This is the right-hand outer wall of a robot's hull, above and around three wheels. Thirty a year.

Lengths are from the middle axle, heights from the ground. The folded end panels butt against its inner face. The rear one's outside runs from (-935, 924) down to (-935, 335), (-868, 250) and (-815, 250); the front one's from (1005, 924) to (1005, 450), (868, 250) and (815, 250). Their folds have an outside radius of 9. The wheel arch between -815 and 815 is open up to a shelf whose underside is at 690. An upright bulkhead closes the hull at each end of the arch: its face toward the arch stands at -815 or 815, and its edge butts against the wall's inner face. A deck plate lies on top at 924.

Three suspension struts, at -717, 0 and 717, each press up on the wall just above the arch with up to 12 kN, over a width of 130. All seams must be watertight; mud and spray reach the outside.

The end panels, the bulkheads and the shelf meet this wall edge-on, so it can stay flat. I cut it in one piece from 4 mm mild steel: two deep ends joined by a strip 234 high over the arch. Three smaller sheets would save material, but would add two upright seams to make watertight.

The outline follows the outside of the end panels, with the same 9 mm radius at the four folds. The panels' ends then stand against the inner face and the weld runs along one even edge.

At a strut, 12 kN over 130 x 4 mm is 23 MPa, low for S235. The sheet matches the panels' usual gauge, so one welding setting serves the seams. There are no holes. It is laser cut, welded in and painted.

The part in CadQuery (millimetres):

```python
"""Hull side."""

import cadquery as cq

BEND_R = {3: 4, 4: 5, 6: 8, 8: 12, 12: 26}  # inside radius for each sheet thickness
TUB_Y = 815
TUB_TOP = 690
FLOOR_Z = 254
HULL_REAR = -935
HULL_FRONT = 1005
HULL_T = 4
HULL_BOTTOM, REAR_KNEE, FRONT_KNEE, HULL_HEEL = FLOOR_Z - HULL_T, 335, 450, 868
DECK_Z = 930
DECK_T = 6
HULL_TOP = DECK_Z - DECK_T
REAR_LINE = [(HULL_REAR, HULL_TOP), (HULL_REAR, REAR_KNEE), (-HULL_HEEL, HULL_BOTTOM), (-TUB_Y, HULL_BOTTOM)]
FRONT_LINE = [(TUB_Y, HULL_BOTTOM), (HULL_HEEL, HULL_BOTTOM), (HULL_FRONT, FRONT_KNEE), (HULL_FRONT, HULL_TOP)]

side = (
    cq.Workplane("YZ")
    .polyline([*REAR_LINE, (-TUB_Y, TUB_TOP), (TUB_Y, TUB_TOP), *FRONT_LINE])
    .close()
    .extrude(HULL_T / 2, both=True)
)
bends = [
    side.edges("|X").edges(cq.selectors.NearestToPointSelector((0, y, z))).val()
    for y, z in REAR_LINE[1:3] + FRONT_LINE[1:3]
]
side = side.newObject(bends).fillet(BEND_R[HULL_T] + HULL_T)

result = side
```
